This plate is the electronics deck of a 5-inch quadcopter, and the upper jaw that clamps its four arms. Positions are in mm from the body centre, with the tail toward +y.

It needs durable M3 threads at (±18, ±25.4) and (0, ±23.5) for screws from below, at (0, 67) for a standoff, and on 30.5 and 20 squares for the flight stack. Standoffs 5 across stand over the first four and the tail point.

A video unit, 30 square, sits centred at y 45.5. It has M2 threads in its base on 25.5 and 20 squares, and gets warm. The rear arms slide out along the plate's underside beneath this unit, so nothing may hang below it there. Two braces, 2 thick, send up tabs 5 long and 2.5 high at (±19, 0). Antenna leads need tying down near the tail.

The motors shake everything. We build 1,500 a year.

Threads cut in thin laminate would strip, so the plate has fifteen 4.25 mm holes for M3 press nuts. They go in from above, and screws from below then pull their heads onto the sheet.

A 2.5 mm sheet of carbon-epoxy, with 3K twill faces on a 0/90 core, routed, matches the height of the brace tabs, which end flush in their slots. The frame is sized for this sheet, which bears about 600 MPa; phenolic laminate bears only about 100 to 150 in bending, and must not take its place. Relief holes of 1.2 mm clear the slots' corners.

The video unit's eight holes, on both squares, are countersunk 4.4 mm from below. With the heads flush, a rear arm can slide past. A 12 mm hole under the unit's middle lets some air to its base.

Four windows round the stack's centre take out weight between the nut holes. Two slots of 4 × 2 mm in the tail take cable ties. The outline spreads into lobes over the arm screws, and narrows to 45 mm at the waist.

The model, in build123d:

```python
"""Middle plate."""

from build123d import *

PLATE_T = 2.5
STRIP_T = 2
EDGE = 0.3  # chamfer round the outlines
PLAY = 0.1  # a side, at tabs
RELIEF_D, RELIEF_IN = 1.2, 0.25  # drilled in square inside corners
M2_CLEAR = 2.2
VIDEO_SINK_D = 4.4  # takes an M2 head flush, out of the rear arms' way
NUT_HOLE = 4.25
CLAMP_X, CLAMP_Y = 18, 25.4  # arm screws and main standoffs
CENTRE_Y = 23.5
TAIL_Y = 67
STACK_PATTERNS = (30.5, 20)  # flight stack, M3
VIDEO_PATTERNS, VIDEO_Y = (25.5, 20), 45.5  # video unit, M2
QUADRANTS = [(1, 1), (-1, -1), (-1, 1), (1, -1)]


def square(side, y=0):
    """The four holes of a square pattern on the centre line."""
    return [(i * side / 2, y + j * side / 2) for i, j in QUADRANTS]


def mirrored(half):
    """A whole outline from the corners (x, y, radius) of its +x half."""
    return half + [(-x, y, r) for x, y, r in reversed(half) if x]


CLAMP_HOLES = [(i * CLAMP_X, j * CLAMP_Y) for i, j in QUADRANTS]
CENTRE_HOLES = [(0, -CENTRE_Y), (0, CENTRE_Y)]
STACK_HOLES = [hole for side in STACK_PATTERNS for hole in square(side)]
VIDEO_HOLES = [hole for side in VIDEO_PATTERNS for hole in square(side, VIDEO_Y)]
STANDOFF_HOLES = CLAMP_HOLES + [(0, TAIL_Y)]  # each stands on a press nut
NUT_HOLES = STANDOFF_HOLES + CENTRE_HOLES + STACK_HOLES
BRACE_X = 19
BRACE_TAB = 5


def tab_slot(x, y, w, h):
    """The corners of a slot for a tab of w by h."""
    return [(x + i * (w / 2 + PLAY), y + j * (h / 2 + PLAY), 0) for i, j in ((-1, -1), (1, -1), (1, 1), (-1, 1))]


MIDDLE_FRONT = -33.8
LOWER_WAIST_X = 22.5
LOBE_R = 6.8
TAIL = [(17, 36.3, 14), (15.2, 62.7, 5), (0, 73.6, 6)]
LOWER_WAIST = [(LOWER_WAIST_X, -19, 12), (LOWER_WAIST_X, 19, 12)]
MIDDLE_OUTLINE = mirrored([
    (8.5, MIDDLE_FRONT, 4), (12.3, -31.3, 4), (28, -32.8, LOBE_R), *LOWER_WAIST, (26, 26.5, LOBE_R), *TAIL])
MIDDLE_SLOTS = [tab_slot(i * BRACE_X, 0, STRIP_T, BRACE_TAB) for i in (1, -1)]
STACK_WINDOW = [(2.5, 0, 3), (8.3, -5.8, 3), (12.3, -3.8, 3), (12.3, 3.8, 3), (8.3, 5.8, 3)]  # four round the stack's centre
VIDEO_VENT_D = 12
TIE_X, TIE_Y, TIE_L, TIE_W = 6, 62.8, 4, 2  # for 2.5 mm cable ties round the buyer's antenna leads and their holder


def outline(corners):
    """A face from corners (x, y, radius)."""
    with BuildSketch() as sketch:
        with BuildLine():
            Polyline(*[corner[:2] for corner in corners], close=True)
        make_face()
        for x, y, radius in corners:
            if radius:
                fillet(sketch.vertices().sort_by_distance((x, y, 0))[0], radius)
    face = sketch.face()
    return face if face.normal_at().Z > 0 else -face


def reliefs(*outlines):
    """The centres of the relief holes, one in each square inside corner."""
    centres = []
    for corners in outlines:
        for before, corner, after in zip(corners[-1:] + corners, corners, corners[1:] + corners[:1]):
            if not corner[2]:
                p = Vector(corner[:2])
                p += ((Vector(before[:2]) - p).normalized() + (Vector(after[:2]) - p).normalized()) * RELIEF_IN
                centres.append((p.X, p.Y))
    return centres


def blank(corners, thickness):
    """A routed plate with its edges broken on both faces."""
    with BuildPart() as plate:
        extrude(outline(corners), thickness)
        levels = plate.edges().group_by(Axis.Z)
        chamfer(levels[0] + levels[-1], EDGE)
    return plate.part


def stack_windows():
    return [outline(STACK_WINDOW).rotate(Axis.Z, angle) for angle in (0, 90, 180, 270)]


def tie_slots():
    with BuildSketch() as sketch:
        with Locations((TIE_X, TIE_Y), (-TIE_X, TIE_Y)):
            SlotOverall(TIE_L, TIE_W)
    return sketch.faces().sort_by(Axis.X)


with BuildPart() as plate:
    add(blank(MIDDLE_OUTLINE, PLATE_T))
    for face in [*stack_windows(), *tie_slots(), *[outline(slot) for slot in MIDDLE_SLOTS]]:
        extrude(face, PLATE_T, mode=Mode.SUBTRACT)
    with Locations(*reliefs(*MIDDLE_SLOTS)):
        Hole(RELIEF_D / 2)
    with Locations(*NUT_HOLES):
        Hole(NUT_HOLE / 2)
    with Locations(*[Plane((x, y, 0), z_dir=(0, 0, -1)) for x, y in VIDEO_HOLES]):
        CounterSinkHole(M2_CLEAR / 2, VIDEO_SINK_D / 2, PLATE_T, counter_sink_angle=90)
    with Locations((0, VIDEO_Y)):
        Hole(VIDEO_VENT_D / 2)

result = plate.part
```
